The drone's propeller blades fold. Each blade swings on a pivot between a lower hub and an upper bar, and this part is what it swings on.

Hub and bar have facing surfaces 14 mm apart. Each has a round seat there, 10 mm in diameter and 2 mm deep. An M6 bolt runs through and pulls the two together, and our part must hold them at that distance, since a spring washer in the gap depends on it. The blade's bush has a 10 mm bore and is 9.8 mm long; thrust washers above and below it have 10.1 mm bores.

At 4,000 rpm a 107 g blade, with its centre of mass about 177 mm from the rotor's axis, pulls sideways with 3.3 kN. The blade turns only when it opens or is stowed. Rain and grit get in. There are eight per aircraft, 480 a year.

The blade's pull should not reach the bolt, so a sleeve spans both seats and carries it as a short beam held at both ends. Its length is 14 + 2 + 2 = 18 mm, and the bolt clamps hub and bar against its ends, which fixes the gap.

The outside is 9.96 mm, free to enter the 10 mm seats and the bush with little play. The bore is 6.2 mm, just enough for the M6 bolt, so the wall stays as thick as possible at 1.9 mm. With 3.3 kN spread over the bush, bending comes to about 110 MPa, about half of the steel's yield.

Stainless steel 303 resists rust under the bush and cuts cleanly. Drilling, reaming and turning in one chucking keep the wall even, and the part is then faced to length. Chamfers of 0.3 mm lead it into its seats.

CAD program (build123d, mm):

```python
"""Pivot sleeve."""

from functools import cache
from math import acos, sin, tan
from build123d import *

PIN_PLAY = 0.04
HUB_GAP = 14
PIVOT_D = 10
PIVOT_BORE = 6.2
PIVOT_SEAT = 2


def outline(*corners):
    """A face through corners (x, y), each rounded by its third number if it has one."""
    runs = []
    for before, corner, after in zip(corners[-1:] + corners[:-1], corners, corners[1:] + corners[:1]):
        here = Vector(corner[:2])
        if len(corner) == 2:
            runs.append([here])
            continue
        a, b = (Vector(before[:2]) - here).normalized(), (Vector(after[:2]) - here).normalized()
        half, r = acos(a.dot(b)) / 2, corner[2]
        runs.append([here + a * (r / tan(half)), here + (a + b).normalized() * (r / sin(half) - r), here + b * (r / tan(half))])
    edges = []
    for run, following in zip(runs, runs[1:] + runs[:1]):
        if len(run) == 3:
            edges.append(Edge.make_three_point_arc(*run))
        edges.append(Edge.make_line(run[-1], following[0]))
    face = Face(Wire(edges))
    return face if face.normal_at().Z > 0 else -face


def turned(*corners):
    """A solid of revolution about z, from corners (radius, z)."""
    with BuildPart() as body:
        revolve(Plane.XZ * outline(*corners), Axis.Z)
    return body.part


def sleeve_profile():
    bore, r, length = PIVOT_BORE / 2, (PIVOT_D - PIN_PLAY) / 2, HUB_GAP + 2 * PIVOT_SEAT
    return [(bore, 0), (r - 0.3, 0), (r, 0.3), (r, length - 0.3), (r - 0.3, length), (bore, length)]


@cache
def make_pivot_sleeve():
    return turned(*sleeve_profile())


result = make_pivot_sleeve()
```
